- Closes the open cable groove in the foot of a robot's arch post, so that no lead shows.
- Datum: lower edge of the foot's inner face, on its centre line.
- The face rises 148 mm, then turns 36 degrees back, away from the viewer, round a 10 mm radius, and runs on for 28 mm to the post.
- The foot is 50 mm wide, with edges rounded 4 mm. The groove is 14 mm wide, in the middle, over the full height.
- M3 threads, 7 mm deep, as the viewer sees the face: 35 mm up and 13 mm to the right; 105 mm up and 13 mm to the left.
- A sponge seal presses on the lowest 12 mm.
- Loads: only the push of a 5 mm cable and a passing knock.
- Disinfectant mist settles on it.
- 600 a year; one shape should serve left and right.

A flat strip with one bend follows the foot, so I cut it by laser from 1 mm aluminium and bend it once. The inside radius is 10 mm, the same as on the foot, so the sheet lies close round the corner.

It is 40 mm wide. That laps the 14 mm groove by 13 mm a side and stays on the flat between the foot's rounded edges. The strip starts 1 mm above the lower edge and stops 1 mm short of the post, so neither end decides how it seats.

The two 3.4 mm holes lie on opposite sides of the groove. The same piece, turned half round with its foot, fits the other post.

At 1 mm the sheet adds little for the sponge seal to bridge. Powder coating protects it from the mist.

The part in CadQuery (millimetres):

```python
"""Foot cover. Closes the foot's cable way; drawn on the foot's inner face"""

import cadquery as cq

CLEAR = {3: 3.4, 4: 4.5, 5: 5.5, 6: 6.6}
UPPER_Z, UPPER_T = 206, 6  # the plate that the foot stands on: height of its underside, and thickness
UPPER_TOP = UPPER_Z + UPPER_T
POST_IN = 205
POST_OUT = 230
POST_Z0 = 382
FOOT_LINE = [(179, UPPER_TOP), (210, UPPER_TOP), (210, 320), (POST_OUT, 344), (POST_OUT, POST_Z0), (POST_IN, POST_Z0), (187, 360)]
FOOT_BEND_R = 10
FOOT_COVER_T, FOOT_COVER_W, FOOT_COVER_SCREWS = 1, 40, [(13, 35), (-13, 105)]

FOOT_FACE = cq.Plane(
    origin=(FOOT_LINE[0][0], 0, UPPER_TOP),
    xDir=(0, -1, 0),
    normal=(UPPER_TOP - FOOT_LINE[6][1], 0, FOOT_LINE[6][0] - FOOT_LINE[0][0]),
)  # the inner face

knee, top = (FOOT_FACE.toLocalCoords(cq.Vector(x, 0, z)) for x, z in (FOOT_LINE[6], FOOT_LINE[5]))
lean = (top - knee).normalized()
mitre = FOOT_COVER_T / 2 * (1 - lean.y) / -lean.z
bend = cq.Vector(0, knee.y + mitre, FOOT_COVER_T / 2)
tip = bend + lean * ((top - knee).Length - 1)
half = cq.Vector(0, -lean.z, lean.y) * (FOOT_COVER_T / 2)  # from the strip's middle to its outer side
inner = cq.Vector(0, bend.y - mitre, 0)
outer = cq.Vector(0, bend.y + mitre, FOOT_COVER_T)

section = [
    (1, 0),
    (inner.y, inner.z),
    ((tip - half).y, (tip - half).z),
    ((tip + half).y, (tip + half).z),
    (outer.y, outer.z),
    (1, FOOT_COVER_T),
]
cover = (
    cq.Workplane("YZ")
    .polyline(section)
    .close()
    .extrude(FOOT_COVER_W / 2, both=True)
    .edges(cq.selectors.NearestToPointSelector(inner.toTuple()))
    .fillet(FOOT_BEND_R)
    .edges(cq.selectors.NearestToPointSelector(outer.toTuple()))
    .fillet(FOOT_BEND_R + FOOT_COVER_T)
    .copyWorkplane(cq.Workplane("XY", origin=(0, 0, FOOT_COVER_T)))
    .pushPoints(FOOT_COVER_SCREWS)
    .hole(CLEAR[3])
)

result = cover
```
